A switch cabinet for dusty warehouses needs a door that keeps IP54 and lets cooling air in. The front is 205 mm wide and 545 mm high, with a rim 22 mm wide all round and a foam gasket, 10 mm wide, between rim and door. From the door's centre, two bought hinges take M4 screws at 72.5 right, 169 and 191 up and down. Two quarter-turn latches with 22 mm necks reach 35 mm to the left. A stop button and two lamps, also with 22 mm necks, go in a row near the top at 46 mm pitch. Behind the door sits an inlet filter with a window of 104 x 60 mm, its middle 35 mm up, on two M4 screws at 50 left, 73 up and 50 right, 3 down. The door needs an earth stud. Sixty a year.

A flat sheet is the simplest door that seals, provided its free side is held both high and low. So it is 3 mm DC01, laser cut with no folds, and the two latches sit 150 mm above and below the middle, 58 mm to the left. From there their tongues reach 12.5 mm behind the rim.

At 204 x 543 mm it stays just inside the cabinet's outline. The 3 mm thickness gives the M4 screws of hinges and filter four turns of thread, so they need no nuts behind the door.

All five operators and latches have 22 mm necks and share one hole size, 22.5 mm. Lamps and button are in a row 190 mm up.

Air enters through five slots, 100 x 6 mm at 12 mm pitch. Together they cover 100 x 54 mm, inside the filter's window, and open about 30 cm². The earth stud is pressed into a 5 mm hole and ends flush outside. The rim's four corners are rounded by 2 mm, but that alone would leave its edges as sharp as the laser cuts them. As hands take hold of the rim, it has a chamfer of 0.4 mm at 45 degrees all round, on both faces.

The part in build123d (millimetres):

```python
"""Cabinet door, drawn lying flat about its centre: Y points up the standing door, and Z outward."""

from build123d import *

CUT = Mode.SUBTRACT
UP = (0, 0, 1)
RIGHT = (1, 0, 0)
FAR = (0, 1, 0)
SEAM = 2


def row(count, pitch):
    """Evenly spaced places about zero."""
    return [(k - (count - 1) / 2) * pitch for k in range(count)]


def grid(xs, ys):
    return [(x, y) for x in xs for y in ys]


CABINET_W = 205
CABINET_H = 555
CAP_T = 5
DOOR_T = 3
EDGE_BREAK = 0.4  # at 45 degrees, on the laser-cut rim that hands hold
WALL_H = CABINET_H - 2 * CAP_T
BUTTON_D, BUTTON_XS, BUTTON_Z = 22.5, row(3, 46), 190  # IEC 60947-5-1 holes
HINGE_ZS = row(2, 360)
LEAF_T = 3
LEAF_ROW = 33
LEAF_ZS = row(2, 22)
LATCH_SPOTS = grid([-58], row(2, 300))
LOUVRE_Z, LOUVRES, LOUVRE = 35, row(5, 12), (100, 6)
FILTER_HOLES = [(-50, -38), (50, 38)]
DOOR_STUD_AT = (34, -145)


def about(size, middle=0):
    return middle - size / 2, middle + size / 2


def rounds(axis, spots, d, span, mode=Mode.ADD):
    """Cylinders along an axis; spots give the two other coordinates."""
    k = "XYZ".index(axis)
    with Locations(*[(*spot[:k], sum(span) / 2, *spot[k:]) for spot in spots]):
        Cylinder(d / 2, abs(span[1] - span[0]), rotation=((0, 90, 0), (90, 0, 0), (0, 0, 0))[k], mode=mode)


def outline(corners):
    """A face through (u, v) or (u, v, corner radius)."""
    face = Face(Wire.make_polygon([c[:2] for c in corners]))
    for c in corners:
        if len(c) > 2:
            face = face.fillet_2d(c[2], [face.vertices().sort_by_distance((*c[:2], 0))[0]])
    return face


def prism(axis, corners, span, edge=0, mode=Mode.ADD):
    """An outline extruded along an axis, its end edges rounded by edge."""
    plane, way = {"X": (Plane.YZ, Vector(RIGHT)), "Y": (Plane.XZ, Vector(FAR)), "Z": (Plane.XY, Vector(UP))}[axis]
    solid = Solid.extrude(Pos(way * span[0]) * (plane * outline(corners)), way * (span[1] - span[0]))
    if edge:
        ends = solid.faces().sort_by(Axis((0, 0, 0), way))
        solid = solid.fillet(edge, ends[0].edges() + ends[-1].edges())
    add(solid, mode=mode)


def oblong(x, y, radius):
    return [(x[0], y[0], radius), (x[1], y[0], radius), (x[1], y[1], radius), (x[0], y[1], radius)]


def slots(plane, spots, length, width, deep, turn=0):
    with BuildSketch(plane) as sketch:
        with Locations(*spots):
            SlotOverall(length, width, rotation=turn)
    extrude(sketch.sketch, deep, both=True, mode=CUT)


HINGE_TAPS = [z + v for z in HINGE_ZS for v in LEAF_ZS]


def around(centre, spots):
    return [(centre[0] + u, centre[1] + v) for u, v in spots]


DOOR_TAPS, INLET_TAPS = grid([CABINET_W / 2 + LEAF_T - LEAF_ROW], HINGE_TAPS), [(x, LOUVRE_Z - z) for x, z in FILTER_HOLES]

with BuildPart() as door:
    prism("Z", oblong(about(CABINET_W - 1), about(WALL_H - SEAM), 2), (0, DOOR_T))
    chamfer(door.edges().filter_by(Plane.XY), EDGE_BREAK)  # before the holes, so that only the rim is broken
    rounds("Z", DOOR_TAPS + INLET_TAPS, 4, (0, DOOR_T), CUT)
    rounds("Z", grid(BUTTON_XS, [BUTTON_Z]) + LATCH_SPOTS, BUTTON_D, (0, DOOR_T), CUT)
    rounds("Z", [DOOR_STUD_AT], 5, (0, DOOR_T), CUT)  # earth stud, flush outside
    slots(Plane.XY, around((0, LOUVRE_Z), grid([0], LOUVRES)), *LOUVRE, DOOR_T)

result = door.part
```
